This magnet body must pull a 46 mm steel disc upward across 0.4 mm with at least 19 N, using a coil of 184 ampere-turns that needs 56 mm² of section, and it also carries the 12 × 21 × 10 mm bearing pair that catches the 1.56 kg rotor. Upward from its pole face as datum, the bearings start at 7 mm under a clamp ring with three M3 screws on a 31 mm circle, and the column's foot lies at 14 mm with a 58 mm bore, four M3 threads on a 65 mm circle from 22.5°, and four 6 mm lead outlets on a 62.5 mm circle from 45°. Below, a ring with a 58 mm lip 1.5 mm high hangs from four M3 screws on a 52.5 mm circle from 45°, a 14.5 mm hub spins in the middle, the surrounding bore is 72 mm, all is in vacuum, and 600 are needed a year.

The body has to be magnetic and stay clean in vacuum without plating, so it is turned from ferritic 430.

A coil window from 27 to 41 mm diameter, 9 mm deep, gives 63 mm² for the winding. The poles facing the disc are then 318 and 342 mm². At μ0 × 184 / 0.8 mm = 0.29 T they pull 22 N. A 5 mm side hole lets the coil's leads out.

The 18 mm bore clears the hub by 1.75 mm and leaves a shoulder under the bearings. Their 21 mm seat is 9.95 mm deep, so the pair stands 0.05 mm proud and the clamp ring grips it.

A 71 mm flange, 5 mm thick, bolts to the column's foot, and the 57.94 mm body above it centres in the column's bore. Four notches in the flange let the column's leads pass.

CAD program (CadQuery, mm):

```python
"""Upper yoke."""

import cadquery as cq

EDGE = 0.5
SLIP = 0.06
PITCH = {3: 0.5, 4: 0.7, 5: 0.8, 6: 1, 8: 1.25}
CLEAR = {3: 3.4, 4: 4.5, 5: 5.5, 6: 6.6}
YOKE_HOLES = (65, 4, 22.5)
AXIAL_HOLES = (52.5, 4, 45)
LOWER_HOLES = (31, 3, 0)
WIRE_WAYS = (62.5, 4, 45)
COLUMN_Z = 40
COLUMN_BORE = 58
LOWER_BEARING = (12, 21, 5)
NIP = 0.05
LOWER_LIP_D = 18
LOWER_RETAINER_Z = 43
DISC_D = 46
YOKE_Z = 26
YOKE_FLANGE_D = 71
YOKE_FLANGE_T = 5
YOKE_NOTCH = 6
WINDOW = (27, 41)
WINDOW_H = 9
YOKE_THREAD = 6.5
BUSH_D = 5
YOKE_TOP_Z, PAIR_Z = LOWER_RETAINER_Z - NIP, LOWER_RETAINER_Z - 2 * LOWER_BEARING[2]


def holes(circle, d, z0, z1):
    pitch_d, count, first = circle
    return (
        cq.Workplane("XY", origin=(0, 0, z0))
        .polarArray(pitch_d / 2, first, 360, count)
        .circle(d / 2)
        .extrude(z1 - z0)
    )


def tapped(circle, size, z, depth):
    """Blind threads upward from the face at z, drilled three pitches deeper."""
    thread = holes(circle, size, z, z + depth)
    return thread.union(holes(circle, size - PITCH[size], z, z + depth + 3 * PITCH[size]))


def ring(inside, outside, z0, z1):
    return (
        cq.Workplane("XY", origin=(0, 0, z0))
        .circle(outside / 2)
        .circle(inside / 2)
        .extrude(z1 - z0)
    )


def yoke(height):
    bush = (
        cq.Workplane("XZ", origin=(0, 0, WINDOW_H / 2))
        .workplane(offset=WINDOW[1] / 2 - 1)
        .circle(BUSH_D / 2)
        .extrude(COLUMN_BORE / 2 - (WINDOW[1] / 2 - 1))
    )
    return (
        ring(LOWER_LIP_D, COLUMN_BORE - SLIP, 0, height)
        .faces("<Z")
        .edges(cq.selectors.RadiusNthSelector(-1))
        .chamfer(EDGE)  # clears the root of the gap ring's lip
        .cut(ring(*WINDOW, 0, WINDOW_H))
        .cut(bush)
    )


top, flange = YOKE_TOP_Z - YOKE_Z, COLUMN_Z - YOKE_Z

notches = (
    cq.Workplane("XY", origin=(0, 0, top))
    .polarArray(WIRE_WAYS[0] / 2 + YOKE_NOTCH / 2, WIRE_WAYS[2], 360, WIRE_WAYS[1])
    .slot2D(2 * YOKE_NOTCH, YOKE_NOTCH)
    .extrude(flange - YOKE_FLANGE_T - EDGE - top)
)
bearing_seat = (
    cq.Workplane("XY", origin=(0, 0, PAIR_Z - YOKE_Z))
    .circle(LOWER_BEARING[1] / 2)
    .extrude(top - (PAIR_Z - YOKE_Z))
)

result = (
    yoke(top)
    .union(ring(DISC_D, YOKE_FLANGE_D, flange - YOKE_FLANGE_T, flange))
    .cut(notches)
    .cut(bearing_seat)
    .cut(holes(YOKE_HOLES, CLEAR[3], flange - YOKE_FLANGE_T, flange))
    .cut(holes(LOWER_HOLES, 3, WINDOW_H, top))
    .cut(tapped(AXIAL_HOLES, 3, 0, YOKE_THREAD))
)
```
